This ring seals a 12.7 mm glass neck into a stainless socket on an instrument that measures traces of vapour in water, so it must neither take up vapours nor give them back. The socket's mouth faces down and has a 40° cone that narrows from 15 mm to 12.9 mm; a hand nut with a flat floor, a 13 mm hole and an 18.2 mm bore pushes the ring up into it, and can rise 1.5 mm from first contact, where its floor lies 2.5 mm below the mouth. At no more than 0.6 N m on the nut's M18 × 1 thread, the ring must seal helium at 2 bar and hold the glass against 0.2 × 127 = 25 N, at up to 200 °C and wet with water or methanol; we fit 500 a year.

Rubber would seal with less force, but it absorbs vapours and releases them into the next sample. PTFE hardly does, stands 200 °C, and is soft enough to close on glass by hand. I turn the ring from rod.

The 12.8 mm bore slides over the neck with 0.05 mm to spare all round. Outside, a 3 mm long cone has the same 40° angle as the socket, so the two meet along a band and not at an edge. At first contact 2 mm of the cone lies inside the socket.

The cone's small end is 13.54 mm across, so the wall there is (13.54 − 12.8) / 2 = 0.37 mm. This thin lip closes on the glass first as the nut rises. At the other end, a 1.5 mm rim, 15.7 mm across, gives the nut a flat face to push on.

PTFE creeps when it is hot and loaded, so the nut may need tightening again after a hot run.

The part in FreeCAD (millimetres):

```python
"""Sparger ferrule, upright as fitted. z = 0 is its flat face on the nut's floor; at first contact the socket's mouth is at z = 2.5."""

import math

import FreeCAD as App
import Part
from FreeCAD import Vector

TAPER = math.tan(math.radians(20))
SOCKET_MOUTH = 15


def turned(*profile):
    points = [Vector(d / 2, 0, z) for d, z in profile]
    face = Part.Face(Part.makePolygon(points + points[:1]))
    return face.revolve(Vector(0, 0, 0), Vector(0, 0, 1), 360)


FERRULE_BORE, FERRULE_SIDE = 12.8, [(SOCKET_MOUTH - 4 * TAPER, 4.5), (SOCKET_MOUTH + 2 * TAPER, 1.5), (SOCKET_MOUTH + 2 * TAPER, 0)]

result = turned((FERRULE_BORE, 0), (FERRULE_BORE, FERRULE_SIDE[0][1]), *FERRULE_SIDE)
Part.show(result)
```
